A steering servo hangs in its car by this upper case, which also holds the tops of the gear axes. Measured from the middle of the servo's base, it stands on the lower case at z=15.7 (32.2×14.9 mm), located by four 0.8 mm high tenons with outer faces at x=±15.23 and y=±3.98, and takes 1.4 mm screws from below at (±14, ±5.4), reaching z=20.5. Inside are 1.2 mm pins ending at z=26.5 (x=−1.2) and z=27.2 (x=−8.4), gears up to 12.8 mm across below z=24.65, and a 6×10×2.5 mm bearing at x=8.1, z=25, loaded with 58 N, whose 6 mm shaft leaves at the top; the shaft's 40° lug, 6.25 mm in radius, z=20.75 to 23.95, must stop 95° each side of +x. The car offers 4.2 mm rubber mounts on 40×8 mm at z=19.5, and a 6.5×11.2 mm label goes on top at x=−9.2; 100,000 a year.

Both pin tops and the bearing set gear distances, so a single mould core forms all three seats. The material is PA6-GF30, with 0.9 mm side walls at the seam and a 1 mm roof.

Six ribs in the bearing's seat crush by 0.05 mm a side, so the ring is held even if the 9.98 mm bore comes out 0.05 mm wide. A web joins the bearing's boss to the side walls and carries its load there. The pin seats are blind and 0.15 mm deeper than the pins, which therefore cannot hold the cover off its seam.

Two ribs start 115° from +x. With half the lug's 40°, that stops the shaft at 95°. They begin 5.35 mm from the axis, so the bearing can pass on its way in.

The ears are 1.8 mm thick, with mount holes slotted out to the ends. The screws form their own thread in 1.15 mm pilot holes, which they enter by 4.8 mm, point included. The mould parts under the ears.

The model, in build123d:

```python
"""Cover."""

import math
from collections import namedtuple
from build123d import *

CASE_L, CASE_W, CASE_H = 32.3, 15, 28.1
CORNER_R = 1
SEAM_Z = 15.7
DRAFT = 0.5
WALL = 0.9
ROOF = 1
ROOM_L, ROOM_W = CASE_L - 2 * WALL, CASE_W - 2 * WALL
CEILING_Z = CASE_H - ROOF
DECK_Z = 14.4
LEAD_IN = 0.3
PLAY, RELIEF = 0.05, 0.1  # round spigots and pilots, and where faces must not rub
FLOAT = 0.15  # end play of gears and pins, so that the case screws never clamp them
CRUSH, CRUSH_D, CRUSH_TIP, CRUSH_TAPER = 0.05, 0.6, 0.4, 20  # ribs that a pressed part flattens by 0.05 a side
EAR_Z, EAR_T, EAR_SPAN = 19.5, 1.8, 45
EAR_ROOT, EAR_EDGE = 0.3, 0.2
MOUNT_X, MOUNT_Y, MOUNT_D, MOUNT_SLOT = 40, 8, 4.2, 2.6  # for mini-servo rubber mounts
SLOPE = 2
BEVEL_W, BEVEL_H = 0.8, 1
PAD_H, PAD_R, PAD_TIP_R, PAD_EDGE = 0.3, 6.1, 3.1, 0.2
LABEL_X = -9.2
LABEL_L = 6.5
LABEL_W = 11.2
LABEL_R = 1
LABEL_GAP, FRAME_W = 0.15, 0.6
SHAFT_HOLE_D = 6.1
OUTPUT_X = 8.1
LAST_CENTRES, CENTRES = 9.3, 7.2
CENTRE_X = OUTPUT_X - LAST_CENTRES
MOTOR_X = CENTRE_X - CENTRES
TRAVEL, OVERTRAVEL = 90, 5  # the controller's range each way, and from there to the stops
FACE_1, FACE_2, FACE_3, FACE_4 = 0.7, 1.25, 3.55, 3.5
LEVEL_GAP, GEAR_GAP = FLOAT + 0.2, 0.2  # between two levels, and between a gear and the lower case
WHEEL_1_Z = DECK_Z + GEAR_GAP
WHEEL_2_Z = WHEEL_1_Z + FACE_1 + LEVEL_GAP
PINION_3_Z = WHEEL_2_Z + FACE_2 + LEVEL_GAP
WHEEL_4_TOP_Z = PINION_3_Z + FACE_4
WHEEL_3_Z = WHEEL_4_TOP_Z + LEVEL_GAP
TRAIN_TOP_Z = WHEEL_3_Z + FACE_3
Pin = namedtuple("Pin", "x foot length")
CENTRE_PIN, END_PIN = Pin(CENTRE_X, 12.5, 14), Pin(MOTOR_X, 17.2, 10)
PIN_D = 1.2
PIN_BOSS_D = 3.4
DISH_DEPTH = 2
CENTRE_BOSS_Z, END_BOSS_Z = TRAIN_TOP_Z - DISH_DEPTH + FLOAT, TRAIN_TOP_Z + FLOAT
Bearing = namedtuple("Bearing", "bore outside width ring balls")
UPPER = Bearing(6, 10, 2.5, 0.5, 12)
UPPER_Z = TRAIN_TOP_Z + LEVEL_GAP
BEARING_RIBS = 6
SEAT_FIT = 0.02
LUG_ANGLE = 40
STOP_ANGLE = 22
WEB_W = 6.1  # the web from the upper bearing's boss to the side walls; it runs into the stops
RIB_T = 0.8
SCREW_X = 14
SCREW_Y = 5.4
PILOT_D = 1.15
PILOT_DEPTH, PILOT_CHAMFER = 8, 0.15
BOSS_R = 1.4


def polar(r, degrees):
    return r * math.cos(math.radians(degrees)), r * math.sin(math.radians(degrees))


def level(z):
    return Plane.XY.offset(z)


def lean(height):
    """What the draft takes from a width over that height."""
    return 2 * height * math.tan(math.radians(DRAFT))


def rod(d, z0, z1, at=((0, 0),), mode=Mode.ADD, taper=0):
    """Round bosses or holes in the part that is being built, from z0 to z1."""
    with BuildSketch(level(z0), mode=Mode.PRIVATE) as outline:
        with Locations(*at):
            Circle(d / 2)
    extrude(outline.sketch, amount=z1 - z0, taper=taper, mode=mode)


def mouth(d, z, way, size=LEAD_IN, at=((0, 0),)):
    """A lead-in chamfer on holes that start at z and run up (1) or down (-1)."""
    with Locations(*[(x, y, z + way * size / 2) for x, y in at]):
        Cone(d / 2 + size * (way > 0), d / 2 + size * (way < 0), size, mode=Mode.SUBTRACT)


def crush_ribs(z0, z1, at):
    """Round ribs from z0 to z1, where they taper to take the part that is pressed on."""
    tip = z1 - math.copysign(CRUSH_TIP, z1 - z0)
    rod(CRUSH_D, z0, tip, at)
    rod(CRUSH_D, tip, z1, at, taper=CRUSH_TAPER)


def ring_of(r):
    return [polar(r, k * 360 / BEARING_RIBS) for k in range(BEARING_RIBS)]


def pin_seat(pin, z, floor_z, lead_in):
    """A blind seat from its mouth at z to its floor."""
    rod(PIN_D, z, floor_z, [(pin.x, 0)], Mode.SUBTRACT)
    mouth(PIN_D, z, math.copysign(1, floor_z - z), lead_in, [(pin.x, 0)])


def bearing_seat(bearing, z, x=0):
    """A ribbed seat that opens downward at z; its shoulder clears the inner ring."""
    top, at = z + bearing.width, [(x, 0)]
    rod(bearing.outside - SEAT_FIT, z, top, at, Mode.SUBTRACT)
    mouth(bearing.outside - SEAT_FIT, z, 1, at=at)
    rod(bearing.outside - 4 * bearing.ring, z, top + RELIEF, at, Mode.SUBTRACT)
    crush_ribs(top, z + LEAD_IN, [(x + dx, dy) for dx, dy in ring_of((bearing.outside + CRUSH_D) / 2 - CRUSH)])


def sector(r0, r1, start, end):
    with BuildSketch(mode=Mode.PRIVATE) as outline:
        with BuildLine():
            ThreePointArc(polar(r1, start), polar(r1, (start + end) / 2), polar(r1, end))
            Line(polar(r1, end), polar(r0, end))
            ThreePointArc(polar(r0, end), polar(r0, (start + end) / 2), polar(r0, start))
            Line(polar(r0, start), polar(r1, start))
        make_face()
    return outline.sketch


CORNERS = [(i * SCREW_X, j * SCREW_Y) for i in (-1, 1) for j in (-1, 1)]
AT_OUTPUT, AT_CENTRE, AT_MOTOR = [(OUTPUT_X, 0)], [(CENTRE_X, 0)], [(MOTOR_X, 0)]


def corner_posts(r, z):
    """Four posts that reach r past the case screws and run out into the corners."""
    size = 4 * r
    with BuildSketch(level(z), mode=Mode.PRIVATE) as outline:
        with GridLocations(2 * (SCREW_X - r) + size, 2 * (SCREW_Y - r) + size, 2, 2):
            RectangleRounded(size, size, r)
    return outline.sketch


with BuildPart() as cover:
    # Gear house with its bevelled edges, sloped end and rounded corners
    with BuildSketch(level(EAR_Z)):
        Rectangle(CASE_L, CASE_W)
    extrude(amount=CASE_H - EAR_Z, taper=DRAFT)
    top = cover.faces().sort_by(Axis.Z)[-1]
    chamfer(top.edges().filter_by(Axis.X), BEVEL_W, BEVEL_H, reference=top)
    with Locations(Location((-(CASE_L - lean(CASE_H - EAR_Z)) / 2, 0, CASE_H), (0, 45, 0))):
        Box(math.hypot(SLOPE, SLOPE), CASE_W, CASE_W, mode=Mode.SUBTRACT)
    corners = cover.edges().filter_by(lambda edge: edge.bounding_box().size.Z > BEVEL_H / 2)
    fillet([*corners, cover.edges().group_by(Axis.Z)[-1].sort_by(Axis.X)[-1]], CORNER_R)

    # Ears with open mounting holes, the bevel at their roots, and the skirt under them
    with BuildPart() as ears:
        with BuildSketch(level(EAR_Z)):
            RectangleRounded(EAR_SPAN, CASE_W, CORNER_R)
        extrude(amount=EAR_T, taper=DRAFT)
        fillet(ears.edges().group_by(Axis.Z)[-1], EAR_EDGE)
        with BuildSketch(level(EAR_Z)):
            with GridLocations(MOUNT_X, MOUNT_Y, 2, 2):
                Circle(MOUNT_D / 2)
            with GridLocations(EAR_SPAN, MOUNT_Y, 2, 2):
                Rectangle(EAR_SPAN - MOUNT_X, MOUNT_SLOT)
        extrude(amount=EAR_T, mode=Mode.SUBTRACT)
    with BuildPart():
        with BuildSketch(level(EAR_Z + EAR_T)):
            RectangleRounded(CASE_L + 2 * EAR_ROOT, CASE_W + 2 * EAR_ROOT, CORNER_R + EAR_ROOT)
        extrude(amount=2 * EAR_ROOT, taper=45)
        Box(EAR_SPAN, CASE_W - 2 * EAR_ROOT, 2 * CASE_H, mode=Mode.INTERSECT)
    with BuildSketch(level(EAR_Z)):
        RectangleRounded(CASE_L, CASE_W, CORNER_R)
    extrude(amount=SEAM_Z - EAR_Z, taper=DRAFT)

    # Teardrop pad over the output and the centre pin, and the label's frame
    with BuildPart() as relief:
        with BuildSketch(level(CASE_H)):
            tangent = math.degrees(math.acos((PAD_R - PAD_TIP_R) / LAST_CENTRES))
            wide, narrow = polar(PAD_R, 180 - tangent), polar(PAD_TIP_R, 180 - tangent)
            with BuildLine():
                big = ThreePointArc((OUTPUT_X + wide[0], wide[1]), (OUTPUT_X + PAD_R, 0), (OUTPUT_X + wide[0], -wide[1]))
                small = ThreePointArc((CENTRE_X + narrow[0], -narrow[1]), (CENTRE_X - PAD_TIP_R, 0), (CENTRE_X + narrow[0], narrow[1]))
                Line(big @ 1, small @ 0)
                Line(small @ 1, big @ 0)
            make_face()
            with Locations((LABEL_X, 0)):
                out = LABEL_GAP + FRAME_W
                RectangleRounded(LABEL_L + 2 * out, LABEL_W + 2 * out, LABEL_R + FRAME_W)
        extrude(amount=PAD_H)
        fillet(relief.edges().group_by(Axis.Z)[-1], PAD_EDGE)
        with BuildSketch(level(CASE_H)):
            with Locations((LABEL_X, 0)):
                RectangleRounded(LABEL_L + 2 * LABEL_GAP, LABEL_W + 2 * LABEL_GAP, LABEL_R)
        extrude(amount=PAD_H, mode=Mode.SUBTRACT)

    # The gear room, less screw posts, bearing boss, roof ribs, pin bosses and the two stops
    with BuildPart(mode=Mode.SUBTRACT) as room:
        with BuildSketch(level(SEAM_Z)):
            Rectangle(ROOM_L, ROOM_W)
        extrude(amount=CEILING_Z - SEAM_Z, taper=DRAFT)
        chamfer(room.edges().group_by(Axis.Z)[-1].sort_by(Axis.X)[0], SLOPE - WALL / 2)
        fillet(room.edges().filter_by(Axis.X).group_by(Axis.Z)[-1], BEVEL_W)
        extrude(corner_posts(BOSS_R, SEAM_Z), amount=CEILING_Z - SEAM_Z, taper=-DRAFT, mode=Mode.SUBTRACT)
        with BuildSketch(level(UPPER_Z)):
            with Locations(*AT_OUTPUT):
                Circle(UPPER.outside / 2 + WALL)
                Rectangle(WEB_W, CASE_W)
            with Locations(*AT_CENTRE, *AT_MOTOR):
                Rectangle(RIB_T, CASE_W)
            with Locations((MOTOR_X, 0)):
                Rectangle(CASE_L, RIB_T, align=(Align.MIN, Align.CENTER))
        extrude(amount=CEILING_Z - UPPER_Z, mode=Mode.SUBTRACT)
        rod(PIN_BOSS_D, CENTRE_BOSS_Z, CEILING_Z, AT_CENTRE, Mode.SUBTRACT)
        rod(PIN_BOSS_D, END_BOSS_Z, CEILING_Z, AT_MOTOR, Mode.SUBTRACT)
        stop = TRAVEL + OVERTRAVEL + LUG_ANGLE / 2
        for start in (stop, -stop - STOP_ANGLE):
            rib = Pos(OUTPUT_X, 0, WHEEL_3_Z) * sector(UPPER.outside / 2 + LEAD_IN + PLAY, CASE_W, start, start + STOP_ANGLE)
            extrude(rib, amount=CEILING_Z - WHEEL_3_Z, dir=(0, 0, 1), mode=Mode.SUBTRACT)
    rod(SHAFT_HOLE_D, UPPER_Z, CASE_H + PAD_H, AT_OUTPUT, Mode.SUBTRACT)

    # Bearing seat, pin seats and the case screws' pilot holes
    bearing_seat(UPPER, UPPER_Z, OUTPUT_X)
    for pin, z in ((CENTRE_PIN, CENTRE_BOSS_Z), (END_PIN, END_BOSS_Z)):
        pin_seat(pin, z, pin.foot + pin.length + FLOAT, LEAD_IN)
    rod(PILOT_D, SEAM_Z, SEAM_Z + PILOT_DEPTH, CORNERS, Mode.SUBTRACT, DRAFT)
    mouth(PILOT_D - PLAY, SEAM_Z, 1, PILOT_CHAMFER, CORNERS)

result = cover.part
```
